Our lid must stop dead at 100 degrees open, without loading its hinges. Design one piece that we can use twice, once on the lid and once on the case, so that the two meet.

Measure from the hinge axis. With the lid shut, both rear walls lie in one plane, their outer faces 8 mm in front of the axis. Behind each 1.5 mm wall is a steel bar, its face 9.5 mm in front of the axis, 20 mm tall and centred 18 mm above the axis on the lid and 18 mm below it on the case. You may weld to the bars, and the walls can be slotted to suit. There is 70 mm between the hinges, and 35 mm behind the axis. Worst load: 50 N on the lid's free edge, 260 mm from the axis. 600 a year.

If each stop has a face that lies in a plane through the hinge axis, at half the opening angle, two identical pieces meet flat. So the sloped face stands at 50 degrees.

The piece is lasered from 8 mm S235 plate and welded to its bar. It is 14 mm tall, from 11 to 25 mm off the axis, which leaves 3 mm of bar above and below for the weld. Two corners are rounded to 2 mm, and the tip ends 18.7 mm behind the axis.

The load is 13 N m. At the face's mean radius of 22 mm that makes about 600 N, spread over 13 x 8 mm. Bending at the 8 x 14 mm root is about 32 MPa, far below yield.

The hinges do not go unloaded, so that need is missed. The stops take the lid's torque off them, but the pins must balance the push on the face: together with the 50 N, which acts at 50 degrees to it, that is about 630 N, or 315 N on each hinge. No face in the room behind the axis spares them. The push comes down to the 50 N, and cancels it, only 260 mm from the axis, and there is 35 mm. Even at the end of that room, 54 mm out along the slope's plane, the push is still 240 N.

That leaves a choice for the lead engineer: accept the load, with hinges and screws that carry at least 315 N each, square to the pin, or make room for a stop behind the open lid's free edge. The first is simpler and keeps this piece, so the hinges' designer is asked for that strength.

The model, in FreeCAD:

```python
"""Lid stop. About the hinges' axis, x to the rear. One is welded to each hinge bar; their slopes meet"""

import FreeCAD as App
import Part
from FreeCAD import Vector
from math import radians, tan

T = 1.5
BASE_T = 8
LID_OPEN = 100
HINGE_R = 8
HINGE_PITCH = 36
STOP_H = 14

near, far, slope = (HINGE_PITCH - STOP_H) / 2, (HINGE_PITCH + STOP_H) / 2, tan(radians(LID_OPEN / 2))
z = -BASE_T / 2
outline = Part.makePolygon([
    Vector(-HINGE_R - T, near, z),
    Vector(near / slope, near, z),
    Vector(far / slope, far, z),
    Vector(-HINGE_R - T, far, z),
    Vector(-HINGE_R - T, near, z),
])
stop = Part.Face(outline).extrude(Vector(0, 0, BASE_T))

# the two upright edges at the ends of the slope
slope_edges = [e for e in stop.Edges if abs(e.CenterOfMass.z) < 0.001 and e.CenterOfMass.x > 0]
stop = stop.makeFillet(2, slope_edges)

result = stop
Part.show(result)
```
